If the lift overruns at the top, two rubber dampers catch the carriage. I need the piece that holds one damper on the column's front face.

Measure from the column's centre line and front face. The damper hangs downward with its axis 58 mm to the side and 32.1 mm out. It has an M10 stud 12 mm long and a foot 31 mm across. A lift chain runs down on the inner side, its edge 32 mm from the centre line. On the outer side the guide blocks must slide past at assembly, before the damper is fitted; their inner faces are 75 mm from the centre line.

The two dampers share 295 J. Over about 20 mm that is a mean of 7.4 kN each, so count on 15 kN at the peak. The column is welded mild steel. 120 pieces a year.

The blow is short and heavy and the room is narrow, so I use a solid block rather than a gusseted bracket. It is cut by laser from 25 mm S235 plate, which welds straight to the column.

It stands 50 mm out and is 32 mm wide. Centred on the damper it reaches from 42 to 74 mm off the centre line. That clears the chain by 10 mm and the passing guide blocks by 1 mm, and the damper's 31 mm foot still sits fully on it.

At the column face the peak gives 15,000 × 32.1 = 482 N m. On a section 32 mm wide and 25 mm deep that is 145 MPa, below the yield of S235.

The M10 hole goes right through and is drilled after welding, so that weld distortion does not move the damper.

The part in build123d (millimetres):

```python
"""Upper stop. x = 0 is the column's front face, and the block stands out toward -x.
y = 0 is the damper's axis, 58 mm from the column's centre line; the damper hangs from the underside, z = 0."""

import math
from build123d import *

TOP_BUFFER = (47, 41, 10, 12, 170)
MAST_W = 300
FACE = MAST_W / 2
UPPER_STOP = (50, 32, 25)
CHAIN_PITCH = 19.05
SPROCKET_TEETH = 30
SPROCKET_R = CHAIN_PITCH / 2 / math.sin(math.pi / SPROCKET_TEETH)
HEAD_X = -91
CHAIN_X = HEAD_X - SPROCKET_R
SUNK = (Align.CENTER, Align.CENTER, Align.MAX)
CUT = Mode.SUBTRACT


def level(z):
    return Pos(0, 0, z)


def drill(on, spots, d, depth):
    with Locations(*[on * Pos(*spot) for spot in spots]):
        Cylinder(d / 2, depth, align=SUNK, mode=CUT)


length, width, thick = UPPER_STOP
with BuildPart() as part:
    with BuildSketch():
        Rectangle(length, width, align=(Align.MAX, Align.CENTER))
    extrude(amount=thick)
    drill(level(thick), [(CHAIN_X + FACE, 0)], TOP_BUFFER[2], thick)

result = part.part
```
